- One of 16 equal plates in a gym machine's stack: 16,000 a year.
- Each adds 7.5 kg and 25 mm of height.
- Datum: the plate's centre. Two 25 mm guide rods stand 80 mm to either side.
- Each rod has a snap-in plastic bush for a 30 mm hole. It grips a 17 mm thick land, with a 33 mm flange 2.2 mm high above and a barb reaching 3 mm below.
- A 25 mm lifting stem runs through the centre, with 13 mm cross holes every 25 mm. A 9.5 mm pin from the front joins plate and stem.
- Room: 620 mm between the uprights; a fixed part stands 44 mm behind the rods' plane.
- Plates must rest on each other and not on the bushes, and thickness errors add up.

Height and depth are settled first: 25 mm by the stem's pitch, and 80 mm because that leaves 4 mm to the fixed part behind. At 7.85 g/cm³, 7.5 kg plus the metal lost in the holes then needs a length of 510 mm.

The rod holes are 30 mm, counterbored to 35 mm and 4 mm deep from both faces. That leaves the 17 mm land, and both flange and barb stay below the surface, so only steel touches steel. The centre hole is also 30 mm and clears the stem by 2.5 mm all round. An 11 mm cross hole gives the pin 0.75 mm either way, and the stem's 13 mm hole gives 1.75 mm, so the pin still goes in when a stack has grown and plate and stem are 2.5 mm out of line.

Plates are sawn from bright S235 bar, whose drawn faces are flat and close in thickness as bought. Cast plates would need facing, 16,000 times. Paint is kept thin for the same reason.

CAD program (CadQuery, mm):

```python
"""Weight plate. The origin is the middle of its underside, 12.5 below the datum at the plate's centre; z points up."""

import cadquery as cq

BUSH_LAND = 17
WEIGHT = (510, 80, 25)
ROD_X = 80
BUSH_D = 30
BUSH_RECESS = 35
RECESS_DEPTH = (WEIGHT[2] - BUSH_LAND) / 2
PIN_HOLE = 11

result = (
    cq.Workplane("XY")
    .box(*WEIGHT, centered=(True, True, False))
    .faces(">Z")
    .workplane(origin=(0, 0, 0))
    .pushPoints([(-ROD_X, 0), (0, 0), (ROD_X, 0)])
    .hole(BUSH_D)
    .faces(">Z")
    .workplane(origin=(0, 0, 0))
    .pushPoints([(-ROD_X, 0), (ROD_X, 0)])
    .circle(BUSH_RECESS / 2)
    .cutBlind(-RECESS_DEPTH)
    .faces("<Z")
    .workplane(origin=(0, 0, 0))
    .pushPoints([(-ROD_X, 0), (ROD_X, 0)])
    .circle(BUSH_RECESS / 2)
    .cutBlind(-RECESS_DEPTH)
    .faces(">Y")
    .workplane(origin=(0, 0, WEIGHT[2] / 2))
    .hole(PIN_HOLE)
)
```
